This part carries an encoder's glass disc and joins it to a motor's shaft. Heights are from the shoulder of the motor shaft's stub.

- Stub: 8 mm, 9.5 mm long, with an M4 thread in its end for a socket-head screw (head 7 mm).
- Two bearings, 12 × 21 × 5 mm, at 2.8 to 7.8 and 9 to 14 mm. Their inner rings are 14.9 mm outside. They are already in their housing and must not be loaded when this part goes in.
- A wave washer, 0.8 mm high, and a DIN 471 circlip (12 × 1) load the front ring.
- Disc: bore 14 mm, 1 mm thick, underside at 16.85 mm. It is shifted by up to 0.15 mm to centre it, then glued.
- A sensor board leaves 11.5 mm of radius from 14 mm up.
- Tools come through an 11 mm hole at 24 mm. The disc's angle must be held while the screw is tightened.
- 3000 rpm, about 105 °C; 20 000 a year.

The disc must run true to the bearings and the stub, so this is a turned part, with journal and bore cut in one holding. Stainless 303 cuts freely and needs no plating, which would spoil the fits.

The journal is 11.98 mm, so it slides into the bearings without force across the balls and is bonded there. The rear ring stops at a 14.4 mm shoulder, lower than the ring itself. A groove at 1.0 to 2.1 mm takes the circlip.

Beyond the shoulder a 20 mm collar rises to 16.85 mm and carries the disc. It clears the sensor board by 1.5 mm. The disc's seat is 13.7 mm across, which gives the 0.15 mm of shift.

The 8.01 mm bore is 10.3 mm deep, so the stub doesn't bottom and the screw clamps the part against the motor's shoulder.

A slot 2 mm wide and 1.2 mm deep crosses the end. It shows on both sides of the 7 mm head, so a tubular key can hold the angle while a driver passes through it.

The model, in build123d:

```python
"""Encoder shaft."""

from build123d import *

FRAME_L = 105
STUB_D, STUB_Z, STUB_L = 8, 116, 9.5  # carries the encoder
BRACKET_T, PAD_H = 6.5, 7
PAD_TOP = BRACKET_T + PAD_H  # from the bracket's seat
HOUSING_Z = FRAME_L + PAD_TOP
MOUNT_T = 0.3
ENCODER_Z = HOUSING_Z + MOUNT_T
BODY_L = 11.2
ENCODER_BEARING = (12, 21, 5, 14.9)  # 6801, with C3 clearance as its outer ring is tight
PRELOAD_H = 0.8
HUB_CLIP_T, HUB_GROOVE_D, HUB_GROOVE_W = 1, 11.5, 1.1  # DIN 471, 12 mm
OPTICS_Z = ENCODER_Z + BODY_L
DISC_BORE = 14
DISC_PLAY = 0.15
SENSOR_BOARD_T = 1
SENSOR, RETICLE, RETICLE_GAP = (4, 4, 0.9), (4, 4.6, 0.3), 0.15
RETICLE_BED = 0.5  # clear adhesive between sensor and reticle, in which the reticle is set up or down to its gap
DISC_RISE = SENSOR_BOARD_T + SENSOR[2] + RETICLE_BED + RETICLE[2] + RETICLE_GAP
HUB_SLOT = (2, 1.2)  # takes the tubular key that turns the disc to the poles, and holds it against the centre screw
HUB_END = OPTICS_Z + 5 - STUB_Z  # the encoder shaft's length
UNDER = (Align.CENTER, Align.CENTER, Align.MAX)


def outline(points, plane=Plane.XY, radius=0):
    """A polygon on a plane, with all corners rounded if a radius is given."""
    area = sum(a[0] * b[1] - a[1] * b[0] for a, b in zip(points, points[1:] + points[:1]))
    with BuildSketch(plane) as sketch:
        Polygon(*(points if area > 0 else points[::-1]), align=None)
        if radius:
            fillet(sketch.vertices(), radius)
    return sketch.sketch


def half_section(points):
    """Points (radius, z), ready to be revolved about Z."""
    return outline(points, Plane.XZ)


def groove_section(root, mouth, z_ends):
    """A turned groove from the radius of its mouth to that of its root."""
    return half_section([(root, z_ends[0]), (mouth, z_ends[0]), (mouth, z_ends[1]), (root, z_ends[1])])


HUB_SHOULDER = OPTICS_Z - STUB_Z
HUB_R, HUB_SEAT_R = (ENCODER_BEARING[0] - 0.02) / 2, DISC_BORE / 2 - DISC_PLAY  # the journal slides into its bearings, and is bonded there under the preload
HUB_CLIP_Z = ENCODER_Z - PRELOAD_H - HUB_CLIP_T
HUB_GROOVE = (HUB_CLIP_Z - STUB_Z, HUB_CLIP_Z - STUB_Z + HUB_GROOVE_W)
HUB_OUTSIDE = [(HUB_R - 0.3, 0), (HUB_R, 0.3), (HUB_R, HUB_SHOULDER), (7.2, HUB_SHOULDER), (7.2, HUB_SHOULDER + 0.8), (10, HUB_SHOULDER + 0.8), (10, HUB_SHOULDER + DISC_RISE),
               (HUB_SEAT_R, HUB_SHOULDER + DISC_RISE), (HUB_SEAT_R, HUB_END - 0.4), (HUB_SEAT_R - 0.4, HUB_END)]
HUB_BORE = [(STUB_D / 2 + 0.5, 0), (STUB_D / 2 + 0.005, 0.5), (STUB_D / 2 + 0.005, STUB_L + 0.8), (4.5 / 2, STUB_L + 0.8)]

with BuildPart() as hub:
    revolve(half_section([*HUB_BORE[::-1], *HUB_OUTSIDE, (4.5 / 2, HUB_END)]), Axis.Z)
    revolve(groove_section(HUB_GROOVE_D / 2, HUB_R + 1, HUB_GROOVE), Axis.Z, mode=Mode.SUBTRACT)
    with Locations((0, 0, HUB_END)):
        Box(DISC_BORE, *HUB_SLOT, align=UNDER, mode=Mode.SUBTRACT)

result = hub.part
```
